- Closes the gap between the floor and a steel guard at the end of a spinning scrub brush, so that water doesn't fly out sideways.
- The guard is 116 mm wide, and its lower edge is 20 mm above the floor.
- A clamping strip presses this part to the guard from 47 to 69 mm above the floor, with two M5 screws, 52 mm apart and 58 mm up.
- The guard sinks 13 mm towards the floor as the brush bends and wears. This part must give way and spring back.
- It drags along coated concrete at up to 1.2 m/s.
- Water and detergent. 800 a year, plus spares.

Whatever closes this gap has to touch the floor and then lose 13 mm of height as the guard comes down. A soft flap does that. I cut it from 3 mm EPDM sheet, which stands water and detergent. Die cutting suits a flat shape wanted by the hundred.

It is as wide as the guard, 116 mm, and 70 mm high. New, it just reaches the floor. Its lowest 20 mm are free under the guard and fold aside as the deck sinks.

The upper part runs 1 mm past the clamping strip, so the strip grips rubber over its whole height. Two 5.5 mm holes, 52 mm apart, clear the screws. All corners have a radius of 5 mm, and the flap fits either way round.

CAD program (FreeCAD, mm):

```python
"""Deck skirt, drawn lying flat: y is the height above the floor."""

import FreeCAD as App
import Part
from FreeCAD import Vector

SIDES = (1, -1)
UP = Vector(0, 0, 1)
CLEAR = {3: 3.4, 4: 4.5, 5: 5.5, 6: 6.6, 8: 9, 10: 11, 22: 22.3}
SIDE_W = 116  # width of the guard and of this flap
GUARD_T = 2
BLADE_T = 3
BAND_T = 2


def drill(shape, seats, d, depth):
    return shape.cut([Part.makeCylinder(d / 2, depth, s, -UP) for s in seats])


SKIRT_BOLTS = [Vector(s * 26, 58, GUARD_T + BLADE_T + BAND_T) for s in SIDES]

skirt = Part.makeBox(SIDE_W, 70, BLADE_T, Vector(-SIDE_W / 2, 0, 0))
corners = [e for e in skirt.Edges if e.BoundBox.ZLength > BLADE_T / 2]
skirt = skirt.makeFillet(5, corners)
skirt = drill(skirt, SKIRT_BOLTS, CLEAR[5], 10)

result = skirt
Part.show(result)
```
